The mains switch of our autoclave sits on the right side panel, where people and trolleys brush past. Please design the recess that holds it.

Take the centre of the panel's window as datum. The panel is 1.2 mm steel and the window is 70 mm wide and 92 mm high. The switch is a snap-in rocker breaker. Its body measures 35.8 × 49.8 mm, the long side upright, and its bezel 40 × 56 mm. Its lugs grip behind a sheet 1.2 mm thick. The rocker's tip stands 8 mm in front of that sheet and must stay below the panel's outer face. Pressing it takes 6 N.

An upright of the frame begins 39 mm to the rear of the datum and 16.8 mm behind the panel's inner face. Live terminals lie behind the switch, so no finger may get past. It can get damp. Make 400 a year.

The rocker stands 8 mm proud of its sheet, so I set the pocket's floor 11 mm below the panel's outer face. The tip then lies 3 mm under the surface, and the pocket's back still clears the frame's upright by 5.8 mm.

The lugs ask for 1.2 mm sheet, which settles the thickness. The cutout is 36 × 50 mm, 0.2 mm over the body.

The pocket is one strip with four bends: flange, wall, floor, wall, flange. The flanges lie flat on the panel's inner face for spot welding. The walls stand 94 mm apart, so they hide behind the 92 mm window.

The two ends stay open, which saves corner welds. The strip is 84 mm wide and runs 7 mm past the window on each side. The gap left there is 9.8 mm deep, too narrow for a 12 mm test finger.

DC01 folds and spot-welds well, and is powder coated with the panel.

The part in OpenSCAD (millimetres):

```openscad
// Switch pocket, drawn where it sits in the cabinet.
// The origin is the middle of the cabinet, at ground level; X points out through the right panel, Y to the rear, Z up.
// The window's centre, the brief's datum, lies at Y = 208, Z = 752; the panel's outer face is at X = 250.

$fn = 96;

HALF = 250;
PANEL = 1.2;
INNER = HALF - PANEL;
POCKET_Y = 208;
POCKET_Z = 752;
POCKET_DEEP = 11;
floor_x = HALF - POCKET_DEEP;
eps = 0.01;

function unit(v) = v / norm(v);

// Arc of radius r in the square corner p between a and b.
function bend(a, p, b, r) =
    let (u = unit(a - p), v = unit(b - p), steps = $fn / 4)
    [for (i = [0 : steps])
        let (w = 90 * i / steps)
        p + r * (u + v) - r * (v * cos(w) + u * sin(w))];

function rounded(path, radii) = concat(
    [path[0]],
    [for (k = [1 : len(path) - 2])
        each bend(path[k - 1], path[k], path[k + 1], radii[k - 1])],
    [path[len(path) - 1]]
);

// One face of the folded sheet, at depth d into the metal.
function face(d) = rounded(
    [
        [INNER - d, POCKET_Z - 64],
        [INNER - d, POCKET_Z - 47 - d],
        [floor_x - d, POCKET_Z - 47 - d],
        [floor_x - d, POCKET_Z + 47 + d],
        [INNER - d, POCKET_Z + 47 + d],
        [INNER - d, POCKET_Z + 64]
    ],
    [2 * PANEL - d, PANEL + d, PANEL + d, 2 * PANEL - d]
);

module block(x0, x1, y0, y1, z0, z1) {
    translate([x0, y0, z0])
        cube([x1 - x0, y1 - y0, z1 - z0]);
}

// A strip of sheet from start to end along Y.
module folded(start, end) {
    front = face(0);
    back = face(PANEL);
    translate([0, end, 0])
        rotate([90, 0, 0])
            linear_extrude(height = end - start)
                polygon(concat(front, [for (i = [len(back) - 1 : -1 : 0]) back[i]]));
}

difference() {
    folded(POCKET_Y - 42, POCKET_Y + 42);
    block(0, floor_x + eps, POCKET_Y - 18, POCKET_Y + 18, POCKET_Z - 25, POCKET_Z + 25);
}
```
